Dusty air passes from a floating brush housing to a fixed frame in a robot vacuum, and this seal has to bridge the two. The housing's outlet is a spigot of 65 × 16.5 mm with 3 mm corners, which ends in a bead 0.8 mm high and 1 mm long. Measured rearward from the spigot's end, the frame's web lies from 9.65 to 10.85 mm, with an opening of 65.9 × 17.4 mm and a shallow recess behind. The housing swings about an axis 60.6 mm ahead of the spigot's end, 7° up and 3° down, so that end rises by 7.3 mm and falls by 3.2 mm. Only the housing's own weight, 2 N at the roller, pulls it down, through 1.9 mm there. Suction reaches 8 kPa. It is fitted by hand without glue, 100,000 times a year.

With 2 N to move it, softness comes first. A straight sleeve over a gap of less than 10 mm would have to stretch, so the sleeve is folded: two folds, 5.5 mm deep, put about 32 mm of sheet into the gap. The wall is 0.55 mm of soft silicone, about 30 Shore A. I estimate 1 N for each millimetre at the roller. The full 1.9 mm of drop then takes nearly all of the weight, which must be tested.

The folds stand outward, so at rest they leave the 65 × 16.5 mm passage free. Only the neck at the rear narrows it, to 63.4 × 14.9 mm.

Silicone alone would not stand the 8 kPa. Each long side, 65 mm by about 10 mm, is then pressed inward with 5.2 N. As a folded beam held at both ends (I about 75 mm⁴, E about 1 N/mm²) it would sag some 50 mm. Its hold on spigot and frame about halves that, and 8 mm from each side shuts the passage. A thicker wall would be too stiff for the 2 N. So a closed hoop of 1 mm stainless wire is bonded with silicone adhesive in the 1.9 mm groove between the folds. It is a piece of its own, 66.1 × 17.6 mm inside with 3.55 mm corners, and the program below draws only the silicone. The hoop takes about half the load and sags about 0.4 mm. The folds beside it must then be tested at 8 kPa, with the housing up and down. The hoop weighs 1 g and leaves 0.45 mm free on each side for the folds to bend, but the 1.9 mm of drop must be tested with it on.

At the front a thicker collar, 0.3 mm smaller than the spigot all round, is stretched over the bead and grips behind it. At the rear two lips, 0.8 mm thick, hold the frame's web like a grommet. The neck there is 1.35 mm thick, to keep its shape.

It is pressed in a rubber mould, and air blows the folds off the core. The hoop is then slipped over the soft rear fold and bonded, so the seal comes to its fitting in one piece.

The part in FreeCAD (millimetres):

```python
"""Roller seal. A thin bellows of 30 Shore A, 32 long when unfolded: it asks 1 N for each mm of the roller's lift, against the module's 2 N of weight.
Its collar is stretched behind the bead of the housing's outlet, and its rear end sits in the inlet frame like a grommet.
A hoop of 1 mm stainless wire, a piece of its own, is bonded between the folds and keeps the suction from shutting it.
Here y points rearward and z up, from the robot's own origin; the spigot's end lies at y = 52.6."""

import FreeCAD as App
import Part
from FreeCAD import Vector

WALL = 2.0


def grown(box, by):
    return box[0] - by, box[1] + by, box[2] - by, box[3] + by


OUTLET = (-28, 37, 21, 37.5)
OUTLET_END = 52.6
FOLDS, FOLD_DEPTH, FOLD_WALL, SEAL_LIP = ((51.4, 54), (57, 59.3)), 5.5, 0.55, 0.8  # of the bellows
DUCT_MOUTH = 64.25


def prism(box, start, end, r):
    """A box (x0, x1, z0, z1) from start to end along y, its four long edges rounded."""
    x0, x1, z0, z1 = box
    solid = Part.makeBox(x1 - x0, end - start, z1 - z0, Vector(x0, start, z0))
    middle = (start + end) / 2
    return solid.makeFillet(r, [e for e in solid.Edges if abs(e.CenterOfMass.y - middle) < 1e-4])


def bellows_rings(rings):
    """Solids round the outlet's outline, fused; each ring is (how far outside it, from, to)."""
    solids = [prism(grown(OUTLET, by), start, end, 3 + by) for by, start, end in rings]
    return solids[0].multiFuse(solids[1:]).removeSplitter()


def bellows_bore():
    return bellows_rings([(-0.3, OUTLET_END - 3, FOLDS[0][0]), (0, FOLDS[0][0], FOLDS[-1][1] + FOLD_WALL + 1), (-0.8, FOLDS[-1][1], DUCT_MOUTH + 1), *((FOLD_DEPTH, *fold) for fold in FOLDS)])


plate = DUCT_MOUTH - WALL
seal = bellows_rings([(1, OUTLET_END - 2.3, FOLDS[0][0]), (FOLD_WALL, FOLDS[0][0], DUCT_MOUTH), *((FOLD_DEPTH + FOLD_WALL, a - FOLD_WALL, b + FOLD_WALL) for a, b in FOLDS),
                      (2, plate - SEAL_LIP, plate), (2, DUCT_MOUTH - SEAL_LIP, DUCT_MOUTH)])
seal = seal.cut(bellows_bore()).removeSplitter()

result = seal
Part.show(result)
```
